- Function: carries a drone's whole traction current from the main fuse to the main contactor.
- Datum: the contactor's bolt position. The fuse's bolt is 38 mm away, in an insulator. The bar rests on this and on the contactor's terminal, and both faces are level.
- Both joints are M6, with spring washers 14 mm across on the contactor's side; the fuse's foot lies on top at the other end.
- Current: 266 A in steady hover, 760 A for a few seconds.
- Surroundings: a closed, damp hub without a fan, shaken by the rotors. The contactor's tall body begins 10 mm behind the datum; the next bar in line, beyond the fuse, begins 86 mm ahead of it. The minus bar runs alongside at the same height, 30 mm from this bar's edge, and a bare lug on it reaches to within 16 mm. The voltage between them is up to 104 V.
- Two thin supply leads will be soldered to it.
- Quantity: 12 a year.

A braided strap would allow for misalignment, but both faces are level and only 38 mm apart, so a flat bar does the job with fewer joints inside it. I cut it from 4 mm copper, 20 mm wide and 54 mm long.

Its section is 80 mm², so steady current makes 3.3 A/mm². Over the 38 mm between bolts the resistance is about 8 µΩ, and 266² × 8 µΩ is 0.6 W. That needs no cooling. The peak makes under 5 W for seconds.

The ends reach 8 mm past the hole centres, so a 14 mm washer sits wholly on copper. The bolt holes are 6.6 mm, which lets the bar settle between two bought units without straining their threads. Corners are rounded to 4 mm. It is laser-cut, tumbled and tinned; the tin keeps the contact faces sound in damp air and takes the solder for the two supply leads.

Those leads are soldered into two 2.5 mm holes on the bar's centre line, 14 and 24 mm from the contactor's bolt. On flat copper they would hang by the solder alone in a hub that shakes. One that broke off would cut off one of the two 12 V converters; with both cut off, the contactor opens in flight and the rotors stop. The holes leave 70 mm² of copper, more than the 54 mm² beside each bolt.

Tin doesn't insulate, and the bar stays live while the contactor is open. Once it is bolted up, and with the batteries still unplugged, the bar and its screws are brushed with insulating varnish.

The model, in CadQuery:

```python
"""Link bar."""

import cadquery as cq

CLEAR = {3: 3.4, 4: 4.5, 5: 5.5, 6: 6.6}
BAR_T = 4
BAR_W = 20
BAR_EAR = 8
SOLDER_D = 2.5
SOLDER_AT = (14, 24)  # from the contactor's bolt
FUSE_Y = (132, 76)
CONTACTOR_Y = 3
CONTACTOR_PITCH = 70

length = FUSE_Y[1] - (CONTACTOR_Y + CONTACTOR_PITCH / 2)

result = (
    cq.Workplane("XY", origin=(0, length / 2, 0))
    .box(BAR_W, length + 2 * BAR_EAR, BAR_T, centered=(True, True, False))
    .edges("|Z")
    .fillet(4)
    .faces(">Z")
    .workplane(origin=(0, 0, 0))
    .pushPoints([(0, 0), (0, length)])
    .hole(CLEAR[6])
    .pushPoints([(0, at) for at in SOLDER_AT])
    .hole(SOLDER_D)
)
```
